The dry hull of an underwater robot is a clear tube, 254 mm outside, bedded in soft sealant between two aluminium plates whose inner faces must stay 296.8 mm apart. Two ties outside the tube, 153 mm in front of its axis and 153 mm behind, have to keep that distance, so that the sealant only seals. At each place the lower plate, 10 mm thick, and the upper one, 12 mm thick, have a 5.5 mm hole countersunk on the outer face. At 6 m depth water pushes the plates together with 3.0 kN, and the tube may take none of it; pressure from inside can part them with 0.5 kN. The tube's wall is 26 mm from the tie's axis. With two in each hull, two are needed a year, for use in pool water.

Compression decides the diameter. Each tie may carry 1.5 kN over 296.8 mm. A 10 mm round bar in 6061-T6, taken as pinned at both ends, buckles at π² × 69,000 × 491 / 296.8² = 3.8 kN, which is 2.5 times the load. It also leaves 21 mm to the tube.

I saw it 1 mm too long and face both ends square in the lathe to 296.8 mm, within 0.1 mm, because its length sets the gap between the plates and with it the sealant's thickness, which is only 1 mm at each end of the tube. Both ends are tapped M5, 14 mm deep. A 20 mm countersunk screw then has 10 mm of thread through the lower plate and 8 mm through the upper one, and doesn't bottom. Round the thread 59 mm² of metal remains, so 1.5 kN gives 25 MPa. The bar is anodised.

The model, in build123d:

```python
"""Tie bar."""

from build123d import *

BAR = 25.4  # 10-series slotted bar
LOW_Z = 222  # underside of the lower frame
BASE_T = 10
HULL_HIGH = 304.8
BOND_DEPTH = 5
BOND_LINE = 1  # of sealant at each end of the tube
TIE_D = 10
TIE_TAP = 14
BASE_Z = LOW_Z + BAR
TUBE_Z = BASE_Z + BASE_T - BOND_DEPTH + BOND_LINE
COLLAR_Z = TUBE_Z + HULL_HIGH + BOND_LINE - BOND_DEPTH
TIE_LONG = COLLAR_Z - BASE_Z - BASE_T
BOTTOM = (Align.CENTER, Align.CENTER, Align.MIN)

with BuildPart() as tie:
    Cylinder(TIE_D / 2, TIE_LONG, align=BOTTOM)
    with Locations((0, 0, 0), (0, 0, TIE_LONG - TIE_TAP)):
        Cylinder(2.5, TIE_TAP, align=BOTTOM, mode=Mode.SUBTRACT)

result = tie.part
```
